This part of a two-axis camera gimbal carries the 77 g camera head and rolls with it. All sizes run from the point where the axes cross. The head is a barrel 52 mm in diameter and 41 mm wide that tilts about its own axis. For a tilt stop it has a groove 1.4 mm deep, from 10.6 to 14.4 mm out on the left; with the head level, this runs round the back from 40.5 degrees above the axis to 86.5 below. In front, a lens plate stands out of the barrel; its underside slopes from 24 mm below the axis at 10 mm forward to 23 mm below at 19 mm forward. Bearing caps on both sides have spigots of 31.08 mm on the left and 21.08 mm on the right, reaching from 21 to 25.5 mm out. Each has a flat spot underneath for a set screw, 2.1 mm across, 0.3 mm deep and 23.25 mm out. Behind, a roll shaft offers a 22 mm flange at 31.5 mm with three M2 tapped holes on a 16 mm circle, and a 6 mm bore for thin leads to both caps. A fixed 2 mm pin, 15 mm below the roll axis, reaches forward to 33.5 mm. Four 2.2 x 4.5 mm tapping screws go into the part's flanks, two a side and 30 mm back; they hold no other part. Roll is 45 degrees each way, tilt runs from 20 degrees up to 90 down, and both must be stopped soon after. Used outdoors; 120 a year.

The shape is a fork with pockets, lead grooves and stops on many sides, so it is printed in PA12 and painted. Printing can't hold a press fit, so the inner faces and both cap seats are machined afterwards, the seats in line.

The cheeks are 4.5 mm thick, as long as the spigots. Seats of 31 and 21 mm grip the caps by 0.08 mm, with rims 2 and 3 mm wide around them. Small bosses take an M2 set screw for each cap.

The head has 0.5 mm of clearance all round, and 0.4 mm at the tilt peg. Behind it, the shaft's flange sits in a 22.3 mm pocket, and 2.5 mm of nylon lies under the screw heads. An 8 mm hole leads the wires into grooves along both cheeks.

A curved groove lets the fixed pin travel 50 degrees each way, 5 beyond the working range. A peg inside does the same duty for the tilt, but as drawn only at the upper end. Looking down, the lens plate's underside strikes the face behind the head, 24.5 mm back, at 93.6 degrees, before the peg stops the head at 95. Between the cheeks that face must go back to 25.5 mm; the plate then clears it by 0.7 mm at the peg's stop.

The part in build123d (millimetres):

```python
"""Yoke."""

import math
from build123d import *

PRINT_FIT = 0.3  # play of a printed seat
SMALL_HEAD = (4.6, 1.4)
GIMBAL = (0, -148, 185)
HEAD_R = 26
HEAD_HALF = 20.5
HEAD_BEVEL = 4
CHEEK_IN, CHEEK_OUT, CHEEK_R, MOTOR_CHEEK_R = 21, 25.5, 13.5, 17.5
DRUM_R, DRUM_FRONT, DRUM_BACK, DRUM_SCREW = 25.5, 24.5, 35, (30, 18)  # screws: y, angle from level
CAP_SEATS = (31, 21)
CAP_SCREW = (2.25, 4)
CAP_SPOT = (2.1, 0.3)
ROLL_FLANGE = (22, 31.5, 35)
ROLL_PCD = 16
ROLL_BORE = 6
ROLL_RANGE = 45
OVERRUN = 5
TILT_PEG, ROLL_PIN = (11, 14, 12), (2, 6, 15, 33.5)  # from x, to x, angle; diameter, length, radius, tip
ALONG_X, ALONG_Y, OVER = Plane.YZ.location, Rot(-90, 0, 0), Rot(180, 0, 0)


def both(half):
    return (-half, half)


def circle_of(pcd, count, start=90):
    return [(pcd / 2 * math.cos(math.radians(start + 360 * k / count)), pcd / 2 * math.sin(math.radians(start + 360 * k / count))) for k in range(count)]


YOKE = Pos(*GIMBAL)
CAP_SCREWS = [YOKE * Pos(x * (CHEEK_IN + CAP_SCREW[0]), 0, CAP_SPOT[1] - seat / 2 - CAP_SCREW[1]) * OVER for x, seat in zip((1, -1), CAP_SEATS)]
DRUM_SCREWS = [Pos(0, DRUM_SCREW[0]) * Rot(0, x * 90 + z * DRUM_SCREW[1], 0) * Pos(0, 0, DRUM_R - 0.3 - SMALL_HEAD[1]) for x in (1, -1) for z in (1, -1)]
LOW = (Align.CENTER, Align.CENTER, Align.MIN)
CUT = Mode.SUBTRACT


def rod(d, z0, z1, mode=Mode.ADD):
    with Locations((0, 0, min(z0, z1))):
        Cylinder(d / 2, abs(z1 - z0), align=LOW, mode=mode)


def bore(d, z0, z1):
    rod(d, z0, z1, CUT)


def block(x, y, z, mode=Mode.ADD):
    with Locations((min(x), min(y), min(z))):
        Box(*(abs(b - a) for a, b in (x, y, z)), align=Align.MIN, mode=mode)


def mirrored(half):
    return [*half, *((-x, y) for x, y in reversed(half))]


def outline(points, plane=Plane.XY, inset=0):
    with BuildSketch(plane) as sketch:
        Polygon(*points, align=None)
        if inset:
            offset(amount=-inset, kind=Kind.INTERSECTION)
    return sketch.sketch


def sector(radii, z, angles, mode=Mode.ADD):
    """A piece of a ring about z."""
    with BuildPart(mode=Mode.PRIVATE) as ring:
        revolve(outline([(radii[0], z[0]), (radii[1], z[0]), (radii[1], z[1]), (radii[0], z[1])], Plane.XZ.rotated((0, 0, angles[0]))), Axis.Z, angles[1] - angles[0])
    add(ring.part, mode=mode)


def small_screw_seat():
    """Counterbore and pilot hole of a 2.2 x 4.5 tapping screw."""
    bore(SMALL_HEAD[0], 0, 3)
    bore(1.8, -5.2, 0)


def head_barrel(inset=0):
    r, half, bevel = HEAD_R - inset, HEAD_HALF - inset, HEAD_BEVEL - 0.6 * inset
    with BuildPart() as barrel:
        with Locations(ALONG_X):
            rod(2 * r, *both(half))
        chamfer(barrel.edges().filter_by(GeomType.CIRCLE), bevel)
    return barrel.part


flange_d, flange_y, _ = ROLL_FLANGE
with BuildPart() as yoke:
    with BuildSketch(Plane.YZ):
        Circle(CHEEK_R)
        Polygon((0, -11), (13, -12), (21, -18), (DRUM_FRONT, -DRUM_R), (DRUM_BACK, -DRUM_R), (DRUM_BACK, DRUM_R), (DRUM_FRONT, DRUM_R), (21, 18), (13, 12), (0, 11), align=None)
    extrude(amount=CHEEK_OUT, both=True)
    with Locations(ALONG_Y):
        rod(2 * DRUM_R - 0.2, -CHEEK_R, DRUM_BACK, Mode.INTERSECT)
    with Locations(ALONG_X):
        rod(2 * CHEEK_R, *both(CHEEK_OUT))
        rod(2 * MOTOR_CHEEK_R, CHEEK_IN, CHEEK_OUT)
    with Locations(*(YOKE.inverse() * at for at in CAP_SCREWS)):  # the caps' set screws form their own threads here
        block(both(CAP_SCREW[0]), both(3), (-CAP_SCREW[1], 0))
        bore(1.7, -CAP_SCREW[1] - 1, 0)
    with Locations(*DRUM_SCREWS):
        small_screw_seat()
    with Locations(ALONG_X):
        add(head_barrel(HEAD_HALF - CHEEK_IN).moved(ALONG_X.inverse()), mode=CUT)
        for x, seat in zip((1, -1), CAP_SEATS):
            bore(seat, x * CHEEK_IN, x * CHEEK_OUT)
    block(both(HEAD_HALF - HEAD_BEVEL), (0, DRUM_FRONT), both(DRUM_R), CUT)
    extrude(outline(mirrored([(23.8, 0), (23.8, 24), (18, 29.5)])), 1.2, both=True, mode=CUT)  # groove of the leads
    with Locations(ALONG_X):
        sector((HEAD_R - 1, HEAD_R + 1.5), TILT_PEG[:2], (TILT_PEG[2] - 3.5, TILT_PEG[2] + 3.5))  # end stop of the tilt
    with Locations(ALONG_Y):
        pin_d, _, pin_r, pin_tip = ROLL_PIN
        swing = ROLL_RANGE + OVERRUN + math.degrees(pin_d / 2 / pin_r)
        sector((pin_r - pin_d / 2 - 0.4, pin_r + pin_d / 2 + 0.4), (pin_tip - 0.5, DRUM_BACK), (90 - swing, 90 + swing), CUT)  # and of the roll
        bore(ROLL_BORE + 2, 0, DRUM_BACK)
        bore(flange_d + PRINT_FIT, flange_y, DRUM_BACK)
        with Locations(*circle_of(ROLL_PCD, 3)):
            bore(2.3, 0, DRUM_BACK)
            bore(4.6, 0, flange_y - 2.5)

result = yoke.part
```
